- Timing pulley for the small wrist drives of a robot arm, used on a motor and on a cross shaft.
- Belt: HTD with 3 mm pitch, 6 wide, 1.2 thick over the teeth. The ratio asks for 18 teeth.
- Datum: the shoulder that the pulley seats on. On the motor it is the shaft's own, 12 mm across; on the cross shaft it is the face of a shim washer, 10.1 inside and 12.8 outside. The belt's middle runs 4.4 from it.
- Shaft: 8 mm, ending 6.2 from the shoulder, with a key 2 wide that stands 0.8 proud; at least 4 mm of the key's length is straight.
- A 26 mm end cap, pulled on by a screw, clamps the pulley and guides the belt's outer edge. Its boss is 7.9 across and 1.5 long, and must not touch the shaft.
- Up to 0.68 N m and 8333 rpm, reversing.
- Closed, dry housing with belt dust.
- 800 a year.

Eighteen teeth at 3 mm pitch give a pitch radius of 8.59 mm and an outside diameter of 16.4. At 0.68 N m the belt pulls with 79 N.

The pulley is turned from 6061 bar on a stub that holds it while the grooves are milled, then broached. Aluminium keeps the inertia low at 8333 rpm.

It is 8 mm long. A 0.8 mm flange, 20 across, stands at the shoulder end and rises 0.6 above the belt's back. The other end stays open, so the cutter can run out and the cap can serve as second flange. That leaves 7.2 mm for the 6 mm belt. The cap's boss ends 0.3 short of the shaft, so the screw clamps the pulley.

The keyway's floor is 5 mm from the axis and the groove's root 6.9, so 1.9 mm of metal remains. On 4 mm of key, the torque makes about 48 MPa.

CAD program (CadQuery, mm):

```python
"""Pulley 18."""

import math
import cadquery as cq

shaft = 8
key = 2
key_proud = 0.8
hub = 8  # length of a pulley on the shaft
pitch = 3
belt_t = 1.2
groove_r = 0.9
groove_depth = 1.3
tooth_r = 0.3
rim_t = 0.8
GROOVE_FLARE, RIM_FLARE = 7, 10
teeth = 18
edge = 0.2


def polar(r, angle, x=0, y=0):
    return x + r * math.cos(math.radians(angle)), y + r * math.sin(math.radians(angle))


def tip_r(teeth):
    """Outside radius of an HTD pulley."""
    return round(teeth * pitch / 2 / math.pi - 0.38, 2)


def groove_line(teeth):
    """An HTD groove on the +x side, as its three arcs: a rounded tooth tip, the root, and the next tip; flared flanks join them."""
    tip, r, small = tip_r(teeth), groove_r, tooth_r
    root, flare = tip - groove_depth + r, math.radians(GROOVE_FLARE)
    angle = GROOVE_FLARE + math.degrees(math.asin((r + small - root * math.sin(flare)) / (tip - small)))
    rounding = [polar(small, a, *polar(tip - small, angle)) for a in (angle - 15, (angle + GROOVE_FLARE - 90) / 2, GROOVE_FLARE - 90)]
    return rounding, [polar(r, a, root) for a in (90 + GROOVE_FLARE, 180, 270 - GROOVE_FLARE)], [(x, -y) for x, y in reversed(rounding)]


tip = tip_r(teeth)
bore = shaft / 2
flange = math.ceil(2 * tip + 2 * belt_t + 0.85) / 2

# The flange's face is coned where it guides the belt
wheel = (
    cq.Workplane("XZ")
    .polyline([
        (bore + edge, 0),
        (flange - edge, 0),
        (flange, edge),
        (flange, rim_t - belt_t * math.tan(math.radians(RIM_FLARE))),
        (flange - belt_t, rim_t),
        (tip, rim_t),
        (tip, hub - edge),
        (tip - edge, hub),
        (bore + edge, hub),
        (bore, hub - edge),
        (bore, edge),
    ])
    .close()
    .revolve(360, (0, 0), (0, 1))
)

first, root, last = groove_line(teeth)
x, y = first[0]
groove = (
    cq.Workplane("XY", origin=(0, 0, rim_t))
    .moveTo(x + 1, y)
    .lineTo(*first[0])
    .threePointArc(*first[1:])
    .lineTo(*root[0])
    .threePointArc(*root[1:])
    .lineTo(*last[0])
    .threePointArc(*last[1:])
    .lineTo(x + 1, -y)
    .close()
    .extrude(hub - rim_t)
)
for k in range(teeth):
    wheel = wheel.cut(groove.rotate((0, 0, 0), (0, 0, 1), k * 360 / teeth))

# From the axis to the floor of the hub's keyway
keyway = shaft / 2 + key_proud + 0.2
wheel = wheel.cut(cq.Workplane("XY").box(keyway, key, hub, centered=(False, True, False)))  # DIN 6885

result = wheel
```
